This part joins a patrol robot's left wheel, its gear motor and the swinging plate below. Count outward from the gear motor's face, and otherwise from the axle line. The gear motor has a 50 mm pilot and four M5 threads on a 70 mm circle, at 45°. The axle's 20 × 42 × 12 bearings are centred at 20 and 49 mm, with a 35 mm seal from 57.5 to 64.5; the wheel's rim starts at 57 mm and its web, inside radius 81, at 67. The plate's top is 22.5 mm below the axle, with M6 threads 58 and 88 mm ahead, 10.1 and 38.1 out, and locating pins 24.1 out: a round 6 mm one 56 ahead and a 5.95 mm diamond one 90 ahead. A leaf spring is clamped above them at axle height. A 54 N spring presses down 65 mm behind, 14 below and 24.1 out. Rubber stops wait 42 mm above and 47 below, also 24.1 out, for 10 and 15 mm of travel. The wheel brings 320 N at 73 mm. Splashed; 60 yearly.

Bearings, seal and gear motor must share one axis, so I mill the arm from a block of 6061-T6 and bore all their seats in one set-up, from the motor side; a second cuts the spigot from the wheel side, and a third drills the foot and the tail from above.

The body is 48.2 mm wide, clear of the wheel's rim. The outer bearing ends at 55 mm, so a 56 mm spigot carries it into the wheel's hollow and stops at 65 mm, 2 mm short of the web. The 320 N wheel load puts 320 × 53/29 = 585 N on that bearing, with 7 mm of metal round it.

Both bearings enter from the motor side against a shoulder, and a circlip groove closes the bore. The gear motor's screws pass right through the arm.

Seen from the side, the boss reaches 32 mm above and below the axle, which leaves the 10 and 15 mm to the stops. A 22.5 mm thick foot runs forward onto the plate, with its top at axle height for the leaf. A tail behind carries the spring's seat on an M5 thread.

CAD program (OpenSCAD, mm):

```openscad
// Left arm: z runs outward along the axle from the gear motor's face, x to the rear and y up.

$fn = 96;

WHEEL_D = 200;
AXLE_Z = WHEEL_D / 2;
ARM_W = 48.2;
ARM_HALF = 32;
ARM_TAIL = 88;
ARM_SEAT = -14;
// carries the outer bearing into the wheel's dish
SPIGOT_D = 56;
SPIGOT_U = 65;
// where an arm stands on its swing plate
FOOT_Y = -73;
FOOT_L = 48;
FOOT_SCREW = [14, 15];
FOOT_DOWEL = 17;
DOWEL_D = 6;
PIVOT_Z = 68;
SWING_T = 19.05;
SWING_TOP = PIVOT_Z + SWING_T / 2;
GEAR_PILOT = 50;
GEAR_PCD = 70;
BEARING_D = 42;
BEARING_W = 12;
BEARING_U = 14;
BEARING_SPAN = 29;
SHOULDER_U = BEARING_U + BEARING_SPAN + BEARING_W;
// DIN 472 groove for a 42 bore
CLIP_D = 44.5;
CLIP_W = 1.85;
SEAL_D = 35;
SPRING_Y = 65;
SIDES = [1, -1];
// ISO 273 clearance holes
CLEAR_5 = 5.5;
CLEAR_6 = 6.6;
PILOT_DEEP = 3.5;
LEAD_IN = 0.5;
eps = 0.01;

function unit(v) = v / norm(v);

// The arc that rounds corner b, between a and c, to radius r.
function rounded(a, b, c, r) =
    let (
        d = unit(b - a),
        e = unit(c - b),
        turn = atan2(cross(d, e), d * e),
        centre = b + unit(e - d) * r / cos(turn / 2),
        start = atan2(d[1], d[0]) - 90 * sign(turn),
        steps = max(2, ceil($fn * abs(turn) / 360))
    )
    [for (k = [0:steps])
        let (t = start + turn * k / steps)
        centre + r * [cos(t), sin(t)]];

// Seen from the wheel: the foot on the swing plate, the bearing boss and the tail that carries the spring.
module arm_outline() {
    h = ARM_HALF;
    toe = FOOT_Y - FOOT_L / 2;
    sole = SWING_TOP - AXLE_Z;
    shape = [  // x, y, corner radius
        [toe, sole, 1],
        [-h - 10, sole, 9],
        [-h, -h, 6],
        [h, -h, 30],
        [ARM_TAIL, ARM_SEAT - 12, 3],
        [ARM_TAIL, ARM_SEAT, 3],
        [h, ARM_SEAT, 9],
        [h, h, 6],
        [-h, h, 6],
        [-h - 10, 0, 9],
        [toe, 0, 3],
    ];
    n = len(shape);
    xy = [for (p = shape) [p[0], p[1]]];
    polygon([for (i = [0:n - 1])
        each rounded(xy[(i + n - 1) % n], xy[i], xy[(i + 1) % n], shape[i][2])]);
}

// H7 seats, with their lead-ins and the clip's groove.
module bore() {
    rotate_extrude()
        polygon([
            [0, -eps],
            [GEAR_PILOT / 2 + LEAD_IN + eps, -eps],
            [GEAR_PILOT / 2, LEAD_IN],
            [GEAR_PILOT / 2, PILOT_DEEP],
            [BEARING_D / 2 + LEAD_IN, PILOT_DEEP],
            [BEARING_D / 2, PILOT_DEEP + LEAD_IN],
            [BEARING_D / 2, BEARING_U - CLIP_W],
            [CLIP_D / 2, BEARING_U - CLIP_W],
            [CLIP_D / 2, BEARING_U],
            [BEARING_D / 2, BEARING_U],
            [BEARING_D / 2, SHOULDER_U],
            [SEAL_D / 2, SHOULDER_U],
            [SEAL_D / 2, SPIGOT_U - LEAD_IN],
            [SEAL_D / 2 + LEAD_IN + eps, SPIGOT_U + eps],
            [0, SPIGOT_U + eps],
        ]);
}

// A hole drilled down from the axle's height.
module drop_hole(x, z, d) {
    translate([x, eps, z])
        rotate([90, 0, 0])
            cylinder(d = d, h = ARM_HALF + 2 * eps);
}

// The screws and the dowels of an arm's foot.
module foot_holes() {
    for (i = SIDES, j = SIDES)
        drop_hole(FOOT_Y + i * FOOT_SCREW[1], ARM_W / 2 + j * FOOT_SCREW[0], CLEAR_6);
    for (k = SIDES)
        drop_hole(FOOT_Y + k * FOOT_DOWEL, ARM_W / 2, DOWEL_D);
}

difference() {
    union() {
        linear_extrude(ARM_W)
            arm_outline();
        cylinder(d = SPIGOT_D, h = SPIGOT_U);
    }
    bore();
    for (a = [45:90:315])
        rotate([0, 0, a])
            translate([GEAR_PCD / 2, 0, -eps])
                cylinder(d = CLEAR_5, h = ARM_W + 2 * eps);
    drop_hole(SPRING_Y, ARM_W / 2, 5);
    foot_holes();
}
```
